A 3.5-inch drive, up to 101.85 mm wide, is held in this frame without tools while a bail plugs it in with 40 N. Origin: floor, bay middle, front drive holes, y rearward. Four headed pins with 3.4 mm necks, at y 0 and 101.6 and z 8.8, must enter the drive's sides by 3 mm. The drive's underside is at z 2.45 and its plug end at y 130.1; a board stands at y 133.25. Guide faces are at x ±51.75 and their tops at z 15. Rivet-like heads on the floor are 0.8 mm high. The guides between bays have feet 1.1 mm high, which reach in under the frame to x ±44.5. The bail turns on 2.2 mm tails at y 60, z 7.8; upright, its arms (x 51.6 to 52.6 on each side) must stop with their rear edges at y 73.2, between z 12 and 20. Four to a tray makes 80,000 a year.

Between the widest drive and the guide there is 0.83 mm a side, so the frame is 0.4 mm strip: two rails joined by a bridge under the drive. The user springs each rail out by 3 mm to let the pins in. The bridge leaves 29.5 mm of free rail up to each pin, so the stress is 1.5 × 190,000 × 0.4 × 3 / 29.5², about 390 MPa. Hard 301 stainless springs back from that, where mild sheet would set.

In the bay the rails must not spread. Two beads on each, 0.25 mm high, reach the guide, and slots above and below let them give.

The bridge runs at z 1.3, which is 0.5 mm above the heads on the floor, but only 0.2 mm above the guides' feet. An ear on each rail leans out at y 73.2 and stops the bail. The rail tips curl in behind the drive, to within 0.6 mm of its plug end. A progressive die makes it, with bend radii of 1.6 mm, four thicknesses, for the hard strip.

The model, in CadQuery:

```python
"""Carrier. Its rails spring apart over the drive."""

from math import cos, radians
import cadquery as cq

HOLE_PITCH = 101.6
HOLE_END = 28.5
HOLE_Z = 6.35
DRIVE_END = HOLE_PITCH + HOLE_END
PITCH, FIN_T = 107, 3.5  # a drive of 101.85 still slides between two guides
SIDES = (-1, 1)
RAIL_T, RAIL_R, RAIL_X, RAIL_Z0, RAIL_Z1 = 0.4, 1.6, 51.1, 4, 13.5
BRIDGE_Z, BRIDGE_Y0, BRIDGE_Y1, BRIDGE_Y2 = 1.3, 29.5, 72, 80
DRIVE_Z = BRIDGE_Z + RAIL_T + 0.75  # the drive's corners clear the bends
PIN_Z = DRIVE_Z + HOLE_Z
PIN_NECK = 3.4
BEADS, BEAD_Z, BEAD_L, BEAD_W, BEAD_R = [13, 89], PIN_Z - 0.5, 5, 0.8, 0.3
BEAD_H = (PITCH - FIN_T) / 2 - RAIL_X - RAIL_T  # up to the guide, so that the carrier has no side play
BAIL_SWING = 90
HINGE_Y = 60
HINGE_Z = 7.8
HINGE_TAIL_D = 2.2
CAM_R = 9
CAM_THROW = 6
CAM_Z = HINGE_Z + CAM_THROW * cos(radians(BAIL_SWING / 2))
CAM_TOP = CAM_Z + CAM_R


def outline(*corners, r=0.6):
    """A sketch from corners (x, y) or (x, y, radius)."""
    points = [c[:2] for c in corners]
    face = cq.Sketch().polygon([*points, points[0]])
    for x, y, radius in [(*c, r)[:3] for c in corners]:
        if radius:
            face = face.vertices(cq.selectors.NearestToPointSelector((x, y, 0))).fillet(radius).reset()
    return face


def mirrored(corners):
    """The corners of a right half, then those of the left half."""
    return corners + [(-c[0], *c[1:]) for c in reversed(corners)]


def bend(at, ahead, toward, length, t=RAIL_T, r=RAIL_R, angle=90, tab=0):
    """A bend on the sheet edge whose middle is at, and a plain tab of that reach beyond it."""
    ahead, toward = cq.Vector(ahead), cq.Vector(toward)
    hinge = ahead.cross(toward)
    reach = r + t / 2
    bent = (
        cq.Workplane(cq.Plane(at, hinge, ahead))
        .rect(length, t)
        .revolve(angle, (0, -reach), (1, -reach))
    )
    if tab:
        centre = cq.Vector(at) + toward * reach
        plate = (
            cq.Workplane(cq.Plane(at, hinge, toward))
            .workplane(offset=-t / 2)
            .placeSketch(outline(*mirrored([(length / 2, 0, 0), (length / 2, tab)]), r=t))
            .extrude(t)
            .rotate(centre, centre + hinge, angle)
        )
        bent = bent.union(plate)
    return bent


flat, root, middle, tip = RAIL_X - RAIL_R, BRIDGE_Z + RAIL_T + RAIL_R, RAIL_X + RAIL_T / 2, DRIVE_END + 1.2
tip_z, curl_x = RAIL_Z0 + 1.3, 47
ear_y, ear_w, ear_z = HINGE_Y + CAM_TOP - HINGE_Z, 7, RAIL_Z1 + 1

bridge = (
    cq.Workplane("XY", origin=(0, 0, BRIDGE_Z))
    .placeSketch(outline(*mirrored([(flat, BRIDGE_Y0, 0), (flat, BRIDGE_Y1, 0), (39, BRIDGE_Y1, 5), (29, BRIDGE_Y2, 5)])))
    .extrude(RAIL_T)
)

# right rail
profile = outline(
    (-8, RAIL_Z0, 2), (BRIDGE_Y0, RAIL_Z0), (BRIDGE_Y0, root, 0), (BRIDGE_Y1, root, 0), (BRIDGE_Y1, RAIL_Z0),
    (106, RAIL_Z0, 5), (122, tip_z, 5), (tip - RAIL_R, tip_z, 0), (tip - RAIL_R, RAIL_Z1, 0), (ear_y + ear_w, RAIL_Z1),
    (ear_y + ear_w, ear_z, 0), (ear_y, ear_z, 0), (ear_y, RAIL_Z1), (-8, RAIL_Z1, 3),
)
holes = (
    cq.Workplane("YZ", origin=(RAIL_X, 0, 0))
    .pushPoints([(0, PIN_Z), (HOLE_PITCH, PIN_Z)])
    .circle(PIN_NECK / 2 + 0.05)
    .pushPoints([(HINGE_Y, HINGE_Z)])
    .circle(HINGE_TAIL_D / 2 + 0.05)
    .pushPoints([(y, BEAD_Z + 2 * k) for y in BEADS for k in SIDES])  # each bead springs between two slots
    .slot2D(15, 1)
    .extrude(RAIL_T)
)
rail = cq.Workplane("YZ", origin=(RAIL_X, 0, 0)).placeSketch(profile).extrude(RAIL_T).cut(holes)
rail = rail.union(
    bend((flat, (BRIDGE_Y0 + BRIDGE_Y1) / 2, BRIDGE_Z + RAIL_T / 2), (1, 0, 0), (0, 0, 1), BRIDGE_Y1 - BRIDGE_Y0)
)

# an ear leans out into the bail's way and stops it upright, so that the drive hangs level
rail = rail.union(bend((middle, ear_y + ear_w / 2, ear_z), (0, 0, 1), (1, 0, 0), ear_w, angle=30, tab=2.6))

# curled stop for the drive's plug end
tip_middle, tip_w = (tip_z + RAIL_Z1) / 2, RAIL_Z1 - tip_z
rail = (
    rail.union(bend((middle, tip - RAIL_R, tip_middle), (0, 1, 0), (-1, 0, 0), tip_w))
    .union(cq.Workplane("XY", origin=(curl_x, tip, tip_z)).box(flat - curl_x, RAIL_T, tip_w, centered=False))
    .union(bend((curl_x, tip + RAIL_T / 2, tip_middle), (-1, 0, 0), (0, -1, 0), tip_w, angle=20, tab=1.6))
)

# embossed beads; their sizes are the top's
bead_base = (
    cq.Sketch()
    .rect(BEAD_L + 2 * BEAD_H, BEAD_W + 2 * BEAD_H)
    .vertices()
    .fillet(BEAD_R + BEAD_H)
    .reset()
)
for y in BEADS:
    bead = (
        cq.Workplane("YZ", origin=(RAIL_X + RAIL_T, y, BEAD_Z))
        .placeSketch(bead_base)
        .extrude(BEAD_H, taper=45)
    )
    rail = rail.union(bead).cut(bead.translate((-RAIL_T, 0, 0)))

result = bridge.union(rail).union(rail.mirror("YZ"))
```
